- Separates a hull's battery bay from its stern, so that one hole floods one room.
- Datum: keel and centre plane. The hull's outside is 256.5 mm high here. Its inside half width grows from 60 at the keel to 71 at the deck, and may vary by 1 mm because the 3 mm skin is formed.
- Exact seats exist only in the middle, top and bottom: milled pockets reaching 14.2 each side of centre, 2.5 inside the outer skin.
- A battery tray's socket passes through: body 70.5 x 14.5, centred 135 up, carrying up to 40 N.
- A 20 mm cable tube passes through at 228 up.
- Air must pass between the rooms, above any flood level.
- Load: water 130 deep on one side.
- Quantity: 24 a year.

The skin's inside isn't exact, so I locate the plate only by a 28 mm wide tongue at top and bottom, in the milled pockets. Everywhere else the edge stays 4.5 mm inside the outer skin. With a 3 mm wall that leaves 1.5 mm for a flexible bed of sealant, which takes up the variation.

Flat ABS sheet, laser-cut, needs no tool and bonds to the hull's other plastics. At 3 mm thick and about 133 mm wide, 130 mm of water gives at most 0.5 x 0.0013 x (133 / 3)² = 1.3 MPa.

The socket's window is 71 x 15 mm, which leaves 0.25 mm all round for glue. The tube's hole is 20.3 mm. Air passes through a notch of 4 mm radius in the top edge, 25 mm off centre and clear of the tongue. It also drains the end room when the hull lies on its deck.

The model, in build123d:

```python
"""Aft bulkhead."""

import math
from build123d import *

WALL = 3
DRAFT = 1  # deck, keel and ends fall away from the seam
DECK_BOW, SHEER = 240, 1.1  # the deck's height at the bow, and its rise aft in degrees
EDGE_R = 10
SIDE_TOP = 250  # height at which the sides stand upright
LINES = [(0, 10, 13), (200, 33, 31), (400, 53, 47), (600, 67, 58), (800, 74, 63), (1000, 71, 60), (1200, 62, 52)]  # y, half breadth at the top, at the keel
BOND, BED = 0.15, 1.5  # glue line between cut faces; bed of polyurethane against the shells' free inside, which suits any wall from 2 to 4
RIM_WALL = 2.5
TONGUE_W = 28
SEAT = RIM_WALL + BOND
BULKHEAD_T = 3
BAY_TO = 858
BREATHER_D, BREATHER_X = 8, 25  # a notch in each bulkhead's head airs the end room, and drains it when the hull lies on its deck
TRUNK_D = 20
TRUNK_Z = 228
TRAY_W = 66
TRAY_Z = 130
TRAY_TAB_L, TRAY_TAB_H, TRAY_SLIDE, TRAY_PLAY = 7, 10, 0.5, 0.25  # its ends lie in sockets in the bulkheads; the front one slides as the hull grows and shrinks
POCKET = (TRAY_W + 2 * TRAY_PLAY, TRAY_TAB_H + 2 * TRAY_PLAY, TRAY_TAB_L + TRAY_SLIDE)
POCKET_WALL = 2
POCKET_Z = TRAY_Z + POCKET[1] / 2
SIDES = (1, -1)  # port, starboard


def tan(degrees):
    return math.tan(math.radians(degrees))


def breadth(y, z):
    """Half breadth of a hull: a fair curve through LINES, tucked in toward the keel."""
    top, keel = (sum(row[k] * math.prod((y - o[0]) / (row[0] - o[0]) for o in LINES if o is not row) for row in LINES) for k in (1, 2))
    return top - (top - keel) * (1 - z / SIDE_TOP) ** 2


def deck(y):
    return DECK_BOW + y * tan(SHEER)


def round_pocket(distance):
    """An outline at a distance round the pocket that takes an end of the tray."""
    with BuildSketch() as sketch:
        RectangleRounded(POCKET[0] + 2 * distance, POCKET[1] + 2 * distance, distance)
    return sketch.sketch


y = BAY_TO
trunk = True

inset = WALL + BED
low, high = inset, deck(y) - inset

def side(z):
    return min(breadth(y, z), breadth(y + BULKHEAD_T, z)) - inset

fall = side(high) * tan(DRAFT)
with BuildPart() as part:
    with BuildSketch() as sketch:
        with BuildLine():
            for hand in SIDES:
                arc = ThreePointArc(*[(hand * side(z), z) for z in (low + fall, (low + high) / 2, high - fall)])
                Line((0, low), arc @ 0)
                Line(arc @ 1, (0, high))
        make_face()
        fillet([v for v in sketch.vertices() if abs(v.X) > 1], EDGE_R - inset)
        with Locations((0, deck(y) / 2)):
            Rectangle(TONGUE_W, deck(y) - 2 * SEAT)
        with Locations((BREATHER_X, high)):
            Circle(BREATHER_D / 2, mode=Mode.SUBTRACT)
        with Locations((0, POCKET_Z)):
            add(round_pocket(POCKET_WALL + TRAY_PLAY), mode=Mode.SUBTRACT)
        if trunk:
            with Locations((0, TRUNK_Z)):
                Circle(TRUNK_D / 2 + BOND, mode=Mode.SUBTRACT)
    extrude(amount=BULKHEAD_T)

result = part.part
```
